An underwater thruster needs a shroud that also carries its motor. Datum: thrust axis, z = 0 at the outer rim, positive outward; angle 0 is where the motor lead leaves. Sizes in mm.

- Propeller: 53.4 across, blades round z = -36.
- Motor: 22.4 face at z = -12, three M2.5 threads on radius 7 at 60°, 180° and 300°, a 7 spigot to -10.5, and a turning shaft end to -7.3.
- Lead: 4 thick, leaves the motor at z = -15 and must pass the water stream protected.
- Vehicle frame: an opening 61.6 across; two screw seats at (2.2, -36.3, -23.0) and (28.0, 26.9, -5.3), both facing (0.71, -0.25, -0.66), for 2.9 screws.
- A passing 4 mm cable must be held off the inlet at 20°, near z = -43.
- Thrust 25 N either way, torque 0.22 N m; sea water.
- 8,000 a year.

At 8,000 a year, shroud, hub, struts and lugs belong in one moulding. Glass-filled nylon keeps the bore true round the blades: it is about 27.5 mm in radius there, which leaves 0.8 mm at the tips.

The walls are drafted along the thrust axis, so the tool needs no slides. The wall is widest at z = -18, and left plain it would undercut the tool by about 0.15 mm on the outer side of the lug at z = -23, and by 0.1 mm on the inner side of the other lug. Both spots are therefore filled to a slope of 1° that rises from radius 30.2 at z = -18 toward the lug, and reaches 30.5 at most; this still clears the frame's opening by 0.3 mm. The lug holes and the lead's exit point elsewhere and are drilled after. Of three struts, two are 2 mm thin to spare the flow. The third is 9 mm wide and cored, and the lead runs along its inner side. The lead lies between z = -13 and -17, so a strut that ended at z = -12 like the other two would leave it bare to the propeller's wash. The strut's two flanks therefore run on to z = -18, from radius 13 to the duct's wall, and the lead lies between them in a channel 5.4 mm wide, open only toward the blades, which stay 13 mm away.

A hollow pointed hub covers the shaft end. Its three screw bosses come within 0.1 mm of the motor's spigot and so centre it; 2.5 mm of plastic lies under each screw head. The lugs are 3 mm thick and lie flat on the frame's seats although the duct is canted. A small bridge near the inner rim takes a cable tie for the passing cable. Apart from the two filled spots, the duct's wall stays within 60.4 mm, 0.6 mm clear of the frame's opening.

The part in build123d (millimetres):

```python
"""Duct right."""

import functools
import math
from build123d import *

DRAFT = 1
DUCT_AT = (144.5, 77, 55.5)
DUCT_TOE_IN, DUCT_RISE, DUCT_CLOCK = 29, 41, 30  # degrees, how the duct is canted in the vehicle; the last turns the wide strut about the thrust axis
DUCT_R, DUCT_L = 30, 48
DUCT_LUGS = [(118.5, 110, 65), (128, 43, 45)]  # (x, y, z) of each lug's seat on the frame; like DUCT_AT, the middle of the outer rim, measured from the vehicle's middle
LUG_T, LUG_R = 3, 4
EYE_ANGLE, EYE_R, EYE_Z, EYE_W, EYE_SLOT = 20, 33.6, (-45, -41), 6.8, (1.4, 3)  # a bridge on the duct's wall for a 2.5 cable tie
LEAD_D = 4
HUB_FACE = -12
MOTOR_SCREW_R = 7
MOTOR_SCREW_Z = -9.5
LEAD_Z = -15.2
FLANK_END = -18  # the wide strut's flanks run on past the lead, toward the propeller
DUCT = [(DUCT_R - 1.2, 0), (DUCT_R, 0), (DUCT_R + 0.2, -18), (DUCT_R, -34), (28.9, -DUCT_L), (27.65, -DUCT_L), (27.3, HUB_FACE)]
DUCT_HUB = [(0, 10.5), (0.5, 10.3), (7.5, 3.5), (11, -5, 13), (11.2, HUB_FACE), (0, HUB_FACE)]
HUB_ROOM = [(0, 7.4), (6, 2.1), (9, -5, 11), (9.2, HUB_FACE), (0, HUB_FACE)]


def slope(angle):
    return math.tan(math.radians(angle))


def outline(points, plane=Plane.XY):
    """A closed sketch through (u, v) points; a third number is the radius of the arc that leads there, clockwise if positive."""
    with BuildSketch(plane) as sketch:
        with BuildLine():
            for a, b in zip(points, [*points[1:], points[0]]):
                if len(b) == 3:
                    RadiusArc(a[:2], b[:2], b[2])
                else:
                    Line(a[:2], b)
        make_face()
    face = sketch.sketch.face()
    return face if face.normal_at().dot(plane.z_dir) > 0 else -face


def section(profile):
    """The half section of a round piece, to revolve about Z."""
    return outline(profile, Plane.XZ)


def mirrored(half):
    """Half an outline, continued by its mirror image."""
    return [*half, (-half[-1][0], half[-1][1]), *[(-a[0], a[1], *b[2:]) for a, b in zip(half[-2::-1], half[:0:-1])]]


def bored(at, along, d, depth, **more):
    """A drilled hole, as a row of a piece's hole table."""
    return {"at": tuple(Vector(at)), "along": tuple(Vector(along)), "d": d, "depth": depth, **more}


def drills(table):
    """What the holes of a table take away."""
    cutters = []
    for row in table:
        r, depth = row.get("ream", row["d"]) / 2, row["depth"]
        mouth = [(r, -0.3)]
        if "tap" in row:
            mouth = [(row["tap"] / 2, -0.3), (row["tap"] / 2, row["tap_depth"]), (r, row["tap_depth"])]
        elif "countersink" in row:
            mouth = [(row["countersink"] / 2 + 0.3, -0.3), (r, row["countersink"] / 2 - r)]
        shape = section([(0, -0.3), *mouth, (r, depth), (0, depth + r / slope(59))])
        cutters.append(Plane(row["at"], z_dir=row["along"]).location * Solid.revolve(shape, 360, Axis.Z))
    return cutters


def duct_plane(a, b, c):
    """A thruster's place about the hull's middle: z is the thrust line, x the strut that carries the lead."""
    toe, rise = math.radians(DUCT_TOE_IN), math.radians(DUCT_RISE)
    level = Vector(-a * math.sin(toe), -b * math.cos(toe), 0)
    thrust = (a * math.cos(rise) * math.cos(toe), -b * math.cos(rise) * math.sin(toe), c * math.sin(rise))
    return Plane((a * DUCT_AT[0], b * DUCT_AT[1], c * DUCT_AT[2]), x_dir=level.rotate(Axis((0, 0, 0), thrust), -a * b * c * DUCT_CLOCK), z_dir=thrust)


def lug_planes():
    """Each lug's seat, in the right-hand duct's own coordinates; z points into the frame."""
    return [Plane(duct_plane(1, 1, 1).location.inverse() * Plane(at, z_dir=(1, 0, 0)).location) for at in DUCT_LUGS]


def duct_holes(hand):
    flip = lambda v: (v.X, hand * v.Y, v.Z)
    return [bored(flip(seat.origin - seat.z_dir * LUG_T), flip(seat.z_dir), 3.2, LUG_T + 0.2) for seat in lug_planes()] + [bored((DUCT_R + 0.2, 0, LEAD_Z), (-1, 0, 0), LEAD_D + 0.8, 4)]


def screw_wells(radius, angles, face, seat, way):
    """Clearance holes and counterbores for M2.5 screws in a cone."""
    well = section([(0, face - 0.1 * way), (1.4, face - 0.1 * way), (1.4, seat), (2.4, seat), (2.6, seat + 20 * way), (0, seat + 20 * way)])
    return [Rot(0, 0, angle) * Pos(radius, 0) * Solid.revolve(well, 360, Axis.Z) for angle in angles]


STRUT_ANGLES = (0, 120, 240)
MOTOR_SCREW_ANGLES = (60, 180, 300)


def eye_wedge():
    """The strip of the duct's wall that carries the tie bridge; it narrows toward the inner rim."""
    low, high = EYE_Z[0], DUCT_L
    return Solid.extrude(outline(mirrored([(EYE_W / 2, low), (EYE_W / 2 + (high - low) * slope(3), high)]), Plane.YZ), (2 * DUCT_R, 0, 0))


def tie_eye():
    (low, high), (r, widest), (deep, wide) = EYE_Z, DUCT[2], EYE_SLOT
    root, pad = DUCT_R - 1.6, r + 0.4
    with BuildPart() as eye:
        extrude(section([(root, low), (EYE_R - 0.1, low), (EYE_R, high), (pad, high), (r + 0.1, widest), (root, widest)]), EYE_W, both=True)
        add(eye_wedge(), mode=Mode.INTERSECT)
        with BuildSketch(Plane((pad + 0.1 + deep / 2, 0, high))):
            Rectangle(deep, wide)
        extrude(amount=low - high, taper=-DRAFT, mode=Mode.SUBTRACT)
    return eye.part


def lug_fill(seat):
    """Thickens the wall between its widest line and a lug, where it would undercut the tool; it narrows toward the lug."""
    (r, widest), run, middle = DUCT[2], 18, seat.offset(-LUG_T / 2).origin
    outside = middle.Z > widest
    reach = run if outside else -run
    with BuildPart() as fill:
        with BuildSketch(Plane.XY.offset(widest)):
            with PolarLocations(DUCT_R, 1, math.degrees(math.atan2(middle.Y, middle.X))):
                Rectangle(8, 2 * LUG_R + 1)
        extrude(amount=reach, taper=DRAFT)
        revolve(section([(0, widest), (r + 0.02, widest), (r + 0.02 + run * slope(DRAFT), widest + reach), (0, widest + reach)]), Axis.Z, mode=Mode.INTERSECT)
        split(bisect_by=seat.offset(-LUG_T), keep=Keep.BOTTOM if outside else Keep.TOP)
    return fill.part


@functools.cache
def duct_moulding():
    with BuildPart() as room:
        revolve(section(HUB_ROOM), Axis.Z)
        with BuildSketch(Plane.XY.offset(HUB_FACE)):  # the three screw bosses centre the motor
            with PolarLocations(MOTOR_SCREW_R + 3, 3, MOTOR_SCREW_ANGLES[0]):
                SlotCenterToCenter(6, 6.8)
        extrude(amount=20, taper=-DRAFT, mode=Mode.SUBTRACT)
    with BuildPart() as duct:
        for seat in lug_planes():
            middle = seat.origin - seat.z_dir * LUG_T / 2
            with BuildPart():
                with BuildSketch(Plane.XY.offset(middle.Z - 14)):
                    SlotCenterPoint((middle.X * 0.85, middle.Y * 0.85), (middle.X, middle.Y), 2 * LUG_R)
                extrude(amount=28, taper=DRAFT)
                split(bisect_by=seat, keep=Keep.BOTTOM)
                split(bisect_by=seat.offset(-LUG_T), keep=Keep.TOP)
            add(lug_fill(seat))
        revolve(section([(0, 20), (50, 20), (50, 0), (DUCT_R - 0.8, -1), (DUCT_R - 0.8, -DUCT_L), (0, -DUCT_L)]), Axis.Z, mode=Mode.SUBTRACT)
        revolve(section(DUCT), Axis.Z)
        add(Rot(0, 0, EYE_ANGLE) * tie_eye())
        revolve(section(DUCT_HUB), Axis.Z)
        for angle, width in zip(STRUT_ANGLES, (9, 2, 2)):
            with BuildSketch(Plane.XY.offset(HUB_FACE).rotated((0, 0, angle))):
                with Locations((18.6, 0)):
                    Rectangle(21, width)
            extrude(amount=9.5, taper=1.5)
        with BuildSketch(Plane.XY.offset(HUB_FACE)):  # coring of the wide strut
            with Locations((19.2, 0)):
                Rectangle(14, 5.4)
        extrude(amount=7.5, taper=DRAFT, mode=Mode.SUBTRACT)
        with BuildSketch(Plane.XY.offset(HUB_FACE)):  # its flanks run on, and shelter the lead between them
            with Locations((21.05, 3.6), (21.05, -3.6)):
                Rectangle(16.1, 1.8)
        extrude(amount=FLANK_END - HUB_FACE, taper=DRAFT)
        add(room.part, mode=Mode.SUBTRACT)
        add(screw_wells(MOTOR_SCREW_R, MOTOR_SCREW_ANGLES, HUB_FACE, MOTOR_SCREW_Z, 1), mode=Mode.SUBTRACT)
    return duct.part


with BuildPart() as duct:
    add(duct_moulding())
    add(drills(duct_holes(1)), mode=Mode.SUBTRACT)

result = duct.part
```
